An air cylinder that opens and closes a gripper hangs inside a folded sheet beam, and this bracket holds both its nose and the shock absorber that ends the closing stroke. Put the datum on the cylinder's axis where its shoulder bears: the underside of the beam's 3 mm top sheet is 36 mm above, the cylinder's M22 × 1.5 nose is 22 mm long and needs an 8 mm nut, and the M20 × 1.5 absorber lies beside it at the same height, 40 mm to the right as seen from the fork. The moving fork comes as close as 39 mm in front and stands no higher than 16 mm above the axis; it carries a second such absorber, 40 mm to the left of the axis, whose body then reaches back past the bracket; the cylinder pushes with 295 N, the absorber may pass on 3.4 kN at its rated energy, and 40 brackets are built a year.

Both forces act 36 mm below the sheet and try to swing the bracket off it. It is therefore an L, milled in one piece from 6061-T6: an upright plate and a foot under the sheet, each 12 mm thick.

The foot reaches 40 mm toward the fork and passes above it. A closing blow pushes the lower end away from the fork, so the foot pries on its back edge and the far screws take the pull. They sit 34 mm out: 3.4 × 36/34 = 3.6 kN on two M4 screws. These don't share it evenly: they lie 58 mm apart, and the blow comes 52 mm from one and 6 mm from the other, so the one by the absorber can take 3.6 × 52/58 = 3.2 kN. A countersunk M4 of grade 8.8 breaks at 5.6 kN and yields at about 0.8 × 640 MPa × 8.78 mm² = 4.5 kN, so even this blow doesn't stretch it for good. Two more hold the near end. All four come from above, through the sheet.

The cylinder's nose passes a 22.5 mm hole; 12 mm of plate and an 8 mm nut use 20 of its 22 mm. The absorber screws straight into an M20 × 1.5 thread, so its stop point can be set. The plate narrows to a 22 mm radius round the nose and 16 mm round the absorber.

The model, in build123d:

```python
"""Cylinder bracket. The origin is the brief's datum; Y points up, Z along the cylinder toward the fork, and X toward the absorber."""

import math
from build123d import *

PITCH = {4: 0.7, 5: 0.8, 6: 1, 8: 1.25, 10: 1.5, 12: 1.75}
BEAM_T = 3.04
RAM_Z = -39
RAM_NOSE = (22, 1.5)
ABSORBER_THREAD = (20, 1.5)
ABSORBER_Y = 40
ABSORBER_BOSS_R = 16
BRACKET_W, BRACKET_T, BRACKET_SCREWS = 44, 12, (-12, 46)
HANGER_L, HANGER_T, HANGER_ROWS = 40, 12, (6, 34)  # the foot by which the bracket hangs from the beam
DOWN = (Align.CENTER, Align.CENTER, Align.MAX)


def belt(*wheels):
    """The face inside a belt laid anticlockwise round wheels (x, y, r): r is negative in a hollow, and 0 at a sharp corner."""
    runs = []
    for (x0, y0, r0), (x1, y1, r1) in zip(wheels, wheels[1:] + wheels[:1]):
        heading = math.atan2(y1 - y0, x1 - x0) - math.asin(round((r1 - r0) / math.hypot(x1 - x0, y1 - y0), 12))
        way, out = Vector(math.cos(heading), math.sin(heading)), Vector(math.sin(heading), -math.cos(heading))
        runs.append((Vector(x0, y0) + out * r0, Vector(x1, y1) + out * r1, way, r1))
    edges = []
    for (start, end, way, r), following in zip(runs, runs[1:] + runs[:1]):
        if (end - start).length > 1e-4:
            edges.append(Edge.make_line(start, end))
        if r:
            edges.append(Edge.make_tangent_arc(end, way, following[0]))
    return Face(Wire(edges))


def on_top(z, points=((0, 0),)):
    return [Pos(x, y, z) for x, y in points]


def facing(way, *points):
    return [Plane(origin=p, z_dir=way).location for p in points]


def hole(places, *steps, lead=0):
    """A stepped hole at each place: (diameter, depth) for each step, widest first, with a chamfer at its mouth."""
    with Locations(*places):
        for d, depth in steps:
            Cylinder(d / 2, depth, align=DOWN, mode=Mode.SUBTRACT)
        if lead:
            Cone(steps[0][0] / 2, steps[0][0] / 2 + lead, lead, align=DOWN, mode=Mode.SUBTRACT)


def tapped(places, size, depth):
    """A blind thread; the tap drill goes three pitches deeper."""
    hole(places, (size, depth), (round(size - PITCH[size] + 0.01, 1), depth + 3 * PITCH[size]))


BRACKET_H = -RAM_Z - BEAM_T


def hanger_foot(left, right, screws):
    """The foot under the beam's top; it reaches toward the fork, so that its far screws take the blow."""
    with Locations((left, BRACKET_H, 0)):
        Box(right - left, HANGER_T, HANGER_L, align=(Align.MIN, Align.MAX, Align.MIN))
    near, far = (facing((0, 1, 0), *[(x, BRACKET_H, along) for x in screws]) for along in HANGER_ROWS)
    tapped(near, 4, 11)
    hole(far, (4, HANGER_T))


left, right = -BRACKET_W / 2, ABSORBER_Y + ABSORBER_BOSS_R
with BuildPart() as bracket:
    extrude(belt((right, BRACKET_H, 0), (left, BRACKET_H, 0), (0, 0, BRACKET_W / 2), (ABSORBER_Y, 0, ABSORBER_BOSS_R)), BRACKET_T, dir=(0, 0, 1))
    hanger_foot(left, right, BRACKET_SCREWS)
    hole(on_top(BRACKET_T), (RAM_NOSE[0] + 0.5, BRACKET_T))
    hole(on_top(BRACKET_T, [(ABSORBER_Y, 0)]), (ABSORBER_THREAD[0], BRACKET_T))

result = bracket.part
```
